Design the seat of a needle valve for silicone glue at 0.6 MPa. Take the valve body's lower face as zero, up as positive.

**Above:** the body has an M14 x 1 thread 6.6 mm deep, then a 10 mm bore to +19, narrowing to 8.5 mm by +20.3. Glue enters from the side at +13.5. An O-ring round the needle needs a support face at +21.8. A self-centring bonded seal, 22 mm outside and 1.5 mm thick, goes under the body's face.

**Inside:** a 4 mm needle with a 90 degree point shuts at −15 and lifts 2 mm. Spring and air press it down with up to 195 N.

**Below:** a nozzle with a 2 mm bore and a flat 12 mm flange meets you at −23. An M14 x 1 nut, its mouth at −15, clamps it.

The seat is removed for cleaning. Quantity: 300 a year.

One turned piece in 303 stainless does the sealing, feeding and holding, so cleaning means removing a single thread. 303 resists the glue and solvents and is softer than a hardened needle, which therefore beds its own narrow land into the edge of the 2 mm orifice.

A threaded piece stops at no fixed angle, so the 4.5 mm feed hole cannot be aimed at the port. A waist of 8.3 mm diameter, 7 mm long, lets glue run round to it. The 6 mm bore leaves 1 mm all round the needle, and 1.15 mm of wall at the waist.

The sleeve's nose is 8.42 mm, enters the 8.5 mm bore and ends at +21.8 under the O-ring.

The 28 mm collar has two flats 24 mm apart for a spanner. They stay outside the 22 mm seal, which is thus supported all round. Both M14 spigots have 2 mm reliefs; the upper one takes the seal's centring skirt.

The model, in CadQuery:

```python
"""Valve seat. Its sleeve takes in the glue and keeps the lower rod seal in the body."""

import math
import cadquery as cq


def pair(half, middle=0):
    return middle - half, middle + half


GLUE_PORT_Z = 13.5
CHAMBER_D = 10
GLUE_GLAND_D, GLUE_STEP, GLUE_GLAND = 8.5, 19, (21.8, 25)
SLEEVE_PLAY = 0.08
SLEEVE_WAIST = 8.3
FEED_D = 4.5
SEAT_THREAD = 14
SPIGOT_L = 7
RELIEF = (1.6, 2)
GASKET_T = 1.5
SEAT_D = 28
SEAT_FLATS = 24
SEAT_Z = -14
SEAT_END = -23
SEAT_BORE, SEAT_EDGE, ORIFICE = 6, -15, 2


def lathe(corners):
    """Revolves (diameter, z) corners about z."""
    return cq.Workplane("XZ").polyline([(d / 2, z) for d, z in corners]).close().revolve(360, (0, 0, 0), (0, 1, 0))


def spigot(size, root, end):
    """The corners of a threaded spigot from its shoulder: relief, thread, chamfer."""
    way, (under, wide) = math.copysign(1, end - root), RELIEF
    return [(size - under, root), (size - under, root + wide * way), (size, root + wide * way), (size, end - 0.7 * way), (size - 1.4, end)]


def waist(d, root, middle, width):
    """The corners of the groove round a sleeve that lets its cross hole stand at any angle."""
    low, high = pair(width / 2, middle)
    return [(d, low), (root, low), (root, high), (d, high)]


def gland_nose(d, bore, step, top):
    """The corners of a sleeve's upper end, which steps down into the next bore and backs a rod seal."""
    nose, shoulder = bore - SLEEVE_PLAY, step - 0.5
    return [(d, shoulder - 0.3), (d - 0.6, shoulder), (nose, shoulder), (nose, top - 0.2), (nose - 0.4, top)]


d, root, top = CHAMBER_D - SLEEVE_PLAY, SPIGOT_L - GASKET_T, GLUE_GLAND[0]
sleeve = [(d, root), *waist(d, SLEEVE_WAIST, GLUE_PORT_Z, FEED_D + 2.5), *gland_nose(d, GLUE_GLAND_D, GLUE_STEP, top)]
seat = lathe([(0, SEAT_END), *spigot(SEAT_THREAD, SEAT_Z, SEAT_END)[::-1], (SEAT_D - 1, SEAT_Z), (SEAT_D, SEAT_Z + 0.5), (SEAT_D, -GASKET_T - 0.5),
              (SEAT_D - 1, -GASKET_T), *spigot(SEAT_THREAD, -GASKET_T, root), *sleeve, (0, top)])
feed = cq.Workplane("XZ", origin=(0, 0, GLUE_PORT_Z)).circle(FEED_D / 2).extrude(CHAMBER_D / 2, both=True)
flats = cq.Workplane("XY").box(2 * SEAT_D, SEAT_FLATS, 2 * SEAT_D)

result = (
    seat.intersect(flats)
    .cut(feed)
    .faces(">Z")
    .workplane(origin=(0, 0, top))
    .cboreHole(ORIFICE, SEAT_BORE, top - SEAT_EDGE)
)
```
